- Carries a 63 mm air piston's force both ways to a tool plate: 3,117 N steady, about 6,000 N in end blows. No side load.
- Distances are from the front end, retracted.
- Tool plate: recess 15.5 mm in diameter, 3 mm deep; an M10 screw reaches 19 mm into the rod. The rod must be held by a 13 mm spanner just behind the plate.
- Rod seal and bush for a 16 mm rod: the wiper's tip is at 12.5 mm, and 1.2 mm nearer in a hard stop. The free lips are 15.4 mm in diameter, and the rod's front end is pushed through them.
- Piston: bore 10 mm, its seat at 197.5 mm and its rear face at 207 mm, with a 10 x 1.5 O-ring at the seat. Its M10 lock nut is 11.4 mm high, tightened to 20 N m.
- A pocket floor lies at 222 mm.
- 1,500 a year; damp air possible.

A seal runs on this rod in air that may be damp, so it is stainless 420, bought tempered. The ends are turned, the flats milled, and the 16 mm surface is ground centreless.

The front 10 mm is a 15 mm neck with flats 13 mm apart. It is thinner than the free seal lips, so the edges of the flats pass inside them at assembly. Neck and cone end 10.8 mm from the front, which keeps them short of the wiper even in a hard stop. Round the M10 hole the neck has about 88 mm² left, so an end blow gives 6,000 / 88 = 68 MPa.

At 197.5 mm the rod steps down to a 10 mm tail. The shoulder takes the push and the nut takes the pull. The nut's preload, about 10 kN, exceeds the blow and puts 170 MPa on the thread's 58 mm². The tail ends at 220 mm: enough for the whole nut, with 0.8 mm still free of the pocket floor in a hard stop.

The part in build123d (millimetres):

```python
"""Piston rod. z = 0 is the end in the yoke; the tail carries the piston and its M10 nut."""

import math
from build123d import *

STROKE = 160
SLIP = 0.04  # running play of a rod in its bush
EDGE = 0.3
LEAD_ANGLE = 30
POINT_ANGLE = 118  # floor of drilled holes
M10 = (10, 1.5, 8.5)
RUN_OUT = 3  # pitches of core hole under a blind thread
BODY_L = 221
YOKE_GAP = 2
ROD_RECESS = 3  # in the yoke's back
ROD_THREAD = 22  # depth of the M10 thread in the front end
ROD_D = 16
ROD_NECK_D, ROD_NECK_L, ROD_AF = 15, 10, 13  # flats for a 13 mm spanner, on a neck that passes inside the rod seal's lips
ROD_TAIL = 13
WALL = 13  # from each end of the body to its cap's inner face
CAP_SINK = 0.5  # keeps the caps under the body's end faces
BARB_H = 4
ROD_BUSH_L = 15
WELL = 7
WIPER_LIP = 1.5
GLAND_W = 5
GLAND_WALL = 1.5
BUFFER_H = 6
LEAD_SLOPE = 1 / math.tan(math.radians(LEAD_ANGLE))
ROD_END_Y = -YOKE_GAP - ROD_RECESS
PISTON_Y = WALL + BUFFER_H + STROKE
PISTON_L = BODY_L - WALL - BUFFER_H - PISTON_Y
CAP_T = WALL - CAP_SINK
GLAND_Y = WELL + WIPER_LIP
ROD_BUSH_Y = GLAND_Y + GLAND_W + GLAND_WALL
FRONT_CAP_L = ROD_BUSH_Y + ROD_BUSH_L
PISTON_RECESS = FRONT_CAP_L - CAP_T - BARB_H
ROD_SHOULDER = PISTON_Y + PISTON_RECESS - ROD_END_Y
ROD_L = PISTON_Y + PISTON_L + ROD_TAIL - ROD_END_Y


def point_length(d):
    return d / 2 / math.tan(math.radians(POINT_ANGLE / 2))


def core_depth(thread, depth):
    return depth + RUN_OUT * thread[1]


def half_section(points):
    """The section of a round piece or hole, from (radius, z) corners."""
    with BuildSketch(Plane.XZ) as section:
        Polygon(*points, align=None)
    return section.sketch


def cutter(points):
    """The room of a round hole that goes down from z = 0."""
    with BuildPart(mode=Mode.PRIVATE) as room:
        revolve(half_section([(0, 0), *points, (0, points[-1][1])] if points[-1][0] else [(0, 0), *points]), Axis.Z)
    return room.part


def blind_thread(thread, depth, sink_d):
    d, _, core = thread
    drilled = core_depth(thread, depth)
    return cutter([(sink_d / 2, 0), (d / 2, (d - sink_d) / 2), (d / 2, -depth), (core / 2, -depth), (core / 2, -drilled), (0, -drilled - point_length(core))])


ROD_SINK_D = M10[0] + 2 * EDGE
TAIL_D = M10[0] - SLIP / 2  # a close fit in the piston's H7 bore
TAIL_CHAMFER, SHOULDER_R = 1, 0.4
ROD_R = (ROD_D - SLIP) / 2
ROD_NECK = [(ROD_NECK_D / 2 - EDGE, 0), (ROD_NECK_D / 2, EDGE), (ROD_NECK_D / 2, ROD_NECK_L), (ROD_R, ROD_NECK_L + (ROD_R - ROD_NECK_D / 2) * LEAD_SLOPE)]

tail = TAIL_D / 2
with BuildPart() as rod:
    revolve(half_section([(0, 0), *ROD_NECK, (ROD_R, ROD_SHOULDER), (tail, ROD_SHOULDER),
                          (tail, ROD_L - TAIL_CHAMFER), (tail - TAIL_CHAMFER, ROD_L), (0, ROD_L)]), Axis.Z)
    fillet(rod.edges().filter_by_position(Axis.Z, ROD_SHOULDER, ROD_SHOULDER).sort_by(SortBy.RADIUS)[0], SHOULDER_R)
    with Locations(Rotation(180, 0, 0)):
        add(blind_thread(M10, ROD_THREAD, ROD_SINK_D), mode=Mode.SUBTRACT)
    # Spanner flats
    with PolarLocations(ROD_AF / 2, 2):
        Box(ROD_D, ROD_D, ROD_NECK_L, align=(Align.MIN, Align.CENTER, Align.MIN), mode=Mode.SUBTRACT)

result = rod.part
```
